At one end of its stroke, a gear rack comes out through the front of its housing. It must not touch hands or gather dust.

- Datum: the rack's centre on the housing's front face, which is aluminium and 110 mm wide.
- The rack is 31.75 mm wide and 28.6 mm high, and comes out 24.5 mm.
- Above it, a bronze guide strip ends 0.2 mm behind the face. Its slot is 40 mm wide and reaches from 14.4 to 20.8 mm above the datum. The strip must be kept in; the rack drags it forwards with up to 300 N.
- A swinging plate comes to 31 mm from the housing's face. An air cylinder drives it, and the operator needs both hands to swing it, each on a button.
- The rack is greased. 150 units a year.

There are 31 mm in front of the housing and the rack takes 24.5 of them, so the cap's end has to be thin. At 150 a year it is milled from 6061-T6 plate and hard anodised.

It is 72 × 46 × 28 mm, which leaves 3 mm to the swinging plate. The pocket is 38 × 34 mm and 25.5 mm deep: 1 mm beyond the rack's nose, about 3 mm round it, and a 2.5 mm end wall.

The pocket stops 17 mm above the datum and the cap reaches 23 mm. The rim between them overlaps the strip's end and holds it in.

Two M5 screws stand 27 mm to each side, outside the strip's slot. They are sunk 18 mm, so 20 mm screws do and no head faces the moving plate.

The cap leaves a finger trap: the plate closes to 3 mm from it, and a finger needs 25 mm. The rack's reach rules out a cap 22 mm shorter. The two buttons keep the operator's hands away, but not a second person's, so a crush warning sign 25 mm high goes on the cap's top, which is 28 mm deep. It is a bought yellow label with the crushed hand of ISO 7010 (W024), on oil-proof polyester, and is stuck on after anodising. Its point is toward the housing, so that it reads from the front. It only warns: the trap itself remains.

CAD program (build123d, mm):

```python
"""Nose cap."""

from build123d import *

CLEAR = {4: 4.5, 5: 5.5, 6: 6.6, 8: 9, 10: 11, 12: 13.5}
NOSE_CAP = (72, 46, 28)
NOSE_POCKET = (38, 34, 25.5)
NOSE_SCREW_Y = 27
NOSE_SEAT = 10
NOSE_SINK_D = 10
NOSE_SCREWS = [(side * NOSE_SCREW_Y, 0) for side in (-1, 1)]
Z = Vector(0, 0, 1)


def facing(point, way, x=None):
    """A place at point whose z runs along way."""
    return Location(Plane(origin=point, x_dir=x, z_dir=way))


def on(points, z, way=Z):
    return [facing((x, y, z), way) for x, y in points]


def nose_outline():
    with BuildSketch() as sketch:
        RectangleRounded(*NOSE_CAP[:2], 6)
    return sketch.sketch


def pocket_outline():
    with BuildSketch() as sketch:
        RectangleRounded(*NOSE_POCKET[:2], 6)
    return sketch.sketch


with BuildPart() as cap:  # the crush warning label goes on its top, at y = 23, after anodising
    extrude(nose_outline(), NOSE_CAP[2])
    extrude(pocket_outline(), NOSE_POCKET[2], mode=Mode.SUBTRACT)
    with Locations(*on(NOSE_SCREWS, NOSE_CAP[2])):
        CounterBoreHole(CLEAR[5] / 2, NOSE_SINK_D / 2, NOSE_CAP[2] - NOSE_SEAT)

result = cap.part
```
